- Front carrying handle of a mobile robot, which also holds its laser scanner.
- Datum: deck's top face, middle of the handle; x across, y rearward.
- The legs go through deck openings of 6 × 73 mm at x ±245.
- Below the deck, upright faces at x ±243 look outward, with M6 threads at y ±23, 39 mm down. They slide 1.5 mm either way in x to meet the legs, before their own nuts are tightened.
- Scanner: 114 mm across, axis at y 15, four M4 threads on a 76 mm circle at 45°. Its beam is 36.5 mm above its base and must pass at least 15 mm over another handle, 80 mm high.
- A 32 mm deep cup hangs under the scanner on the same screws.
- One person lifts here with 390 N, both hands beside the scanner, at least 60 mm from the middle.
- Outdoors, wet at times. 200 a year.

Beam height sets the top at 60 mm above the deck: the scanner then looks 16.5 mm over the other handle, and hands have 56 mm underneath, which is tight in thick gloves.

The strip is S355, laser-cut, bent and powder-coated. With 195 N in each hand and 185 mm to the leg, it sees 36 N m. A 70 × 4 mm section takes that at 193 MPa. At 3 mm it would be 344 MPa, practically at yield.

Two of the scanner's screws fall outside a 70 mm strip, so it widens to a 111 mm round pad about the scanner's axis. That keeps the seat and the handle in one piece.

Each end turns down through two 45° bends with an 8 mm inside radius, which leaves no sharp bend near the hand. The strip's long edges would still be a hazard if they stayed square, as the laser leaves them: each hand pulls on them with 195 N. They are rounded to a radius of 1 mm, top and bottom, before the strip is bent and coated. The rounding runs on down the legs and round their ends, and adds under 1% to the stress. The pad's edge stays square: it lies 1.5 mm inside the scanner's, away from the hands. The legs run 52 mm below the deck's top and have 6.6 mm holes for the M6 screws.

CAD program (build123d, mm):

```python
"""Front bridge. Its origin is the middle of the strip's top face, 60 mm above the brief's datum.
FRONT_BRIDGE_Y, FRONT_BRIDGE_Z, LEG_END_Z, LEG_BOLT_Z and SCANNER_Y are places on the robot, where the brief's datum is at y = -131, z = 350."""

import math
from build123d import *

SIDES = (1, -1)


def sin(degrees):
    return math.sin(math.radians(degrees))


def tan(degrees):
    return math.tan(math.radians(degrees))


SHEET = 2
PLATE = 4
CLEAR = {3: 3.4, 4: 4.5, 5: 5.5, 6: 6.6, 8: 9}
FRONT_BRIDGE_Y, FRONT_BRIDGE_Z, FRONT_BRIDGE_X, FRONT_BRIDGE_W = -131, 410, 247, 70
SHOULDER = 21
SHOULDER_R = 8
BOLT_Y = 23
LEG_END_Z = 298
LEG_BOLT_Z = 311
SCANNER_Y = -116
SCANNER_D = 114
SCANNER_PCD = 76
PAD_D = SCANNER_D - 3
EDGE_R = 1  # the hands pull on the strip's long edges


def setback(angle, t=SHEET, r=None):
    """From the corner of two outer faces to where the bend begins."""
    return ((r or t) + t) * tan(angle / 2)


def fold(face, a, b, angle, t=SHEET, r=None):
    """Adds a bend along the edge a to b, which runs clockwise round a facet; the metal lies under the facet's plane, and a positive angle bends it down.
    Gives the plane of the next facet: x along the edge from its middle, y away from the bend."""
    start, end, up = face.from_local_coords(a), face.from_local_coords(b), face.z_dir
    along, r = (end - start).normalized(), r or t
    axis = Axis(start - up * (r + t), -along) if angle > 0 else Axis(start + up * r, along)
    revolve(Face(Wire.make_polygon([start, end, end - up * t, start - up * t])), axis, abs(angle))
    middle = axis.position + ((start + end) / 2 - axis.position).rotate(Axis((0, 0, 0), axis.direction), abs(angle))
    return Plane(middle, along, up.rotate(Axis((0, 0, 0), axis.direction), abs(angle)))


def flange(face, width, length, t=SHEET, corner=0):
    """Adds a rectangular facet that starts at a bend."""
    with BuildSketch(face) as flat:
        Rectangle(width, length, align=(Align.CENTER, Align.MIN))
        if corner:
            fillet(flat.vertices().group_by(Axis.Y)[-1], corner)
    extrude(flat.sketch, amount=t, dir=-face.z_dir)


def onward(face, width, length, angle, t=SHEET, r=None):
    """A rectangular facet and the bend at its far edge."""
    flange(face, width, length, t)
    return fold(face, (-width / 2, length), (width / 2, length), angle, t, r)


def spots(face, points, origin=(0, 0, 0)):
    """Where points of the robot lie on a facet of a piece that stands at origin."""
    return [tuple(face.to_local_coords(Vector(p) - Vector(origin)))[:2] for p in points]


def pierce(face, places, d, t=SHEET):
    """Round holes through one facet."""
    with BuildSketch(face) as holes:
        with Locations(*places):
            Circle(d / 2)
    extrude(holes.sketch, amount=t, dir=-face.z_dir, mode=Mode.SUBTRACT)


def shoulder(side, x, width, t):
    """Bends one end of a bridge down over its chamfered shoulder; gives the plane of the leg."""
    back = setback(45, t, SHOULDER_R)
    edge = side * (x - SHOULDER - back)
    chamfered = fold(Plane.XY, (edge, side * width / 2), (edge, -side * width / 2), 45, t, SHOULDER_R)
    return onward(chamfered, width, SHOULDER / sin(45) - 2 * back, 45, t, SHOULDER_R)


at, bent = (0, FRONT_BRIDGE_Y, FRONT_BRIDGE_Z), SHOULDER + setback(45, PLATE, SHOULDER_R)
with BuildPart() as bridge:
    with BuildSketch():
        Rectangle(2 * (FRONT_BRIDGE_X - bent), FRONT_BRIDGE_W)
    extrude(amount=-PLATE)
    for side in SIDES:
        leg = shoulder(side, FRONT_BRIDGE_X, FRONT_BRIDGE_W, PLATE)
        flange(leg, FRONT_BRIDGE_W, FRONT_BRIDGE_Z - bent - LEG_END_Z, PLATE, corner=5)
        pierce(leg, spots(leg, [(0, FRONT_BRIDGE_Y + y, LEG_BOLT_Z) for y in (-BOLT_Y, BOLT_Y)], at), CLEAR[6], PLATE)
    fillet(bridge.edges().filter_by(lambda e: e.length > FRONT_BRIDGE_X), EDGE_R)  # the four long edges; the rounding follows them round the legs
    with Locations((0, SCANNER_Y - FRONT_BRIDGE_Y)):  # the scanner's pad, added after the rounding to keep its full seat
        Cylinder(PAD_D / 2, PLATE, align=(Align.CENTER, Align.CENTER, Align.MAX))
        with PolarLocations(SCANNER_PCD / 2, 4, 45):
            Cylinder(CLEAR[4] / 2, PLATE, align=(Align.CENTER, Align.CENTER, Align.MAX), mode=Mode.SUBTRACT)

result = bridge.part
```
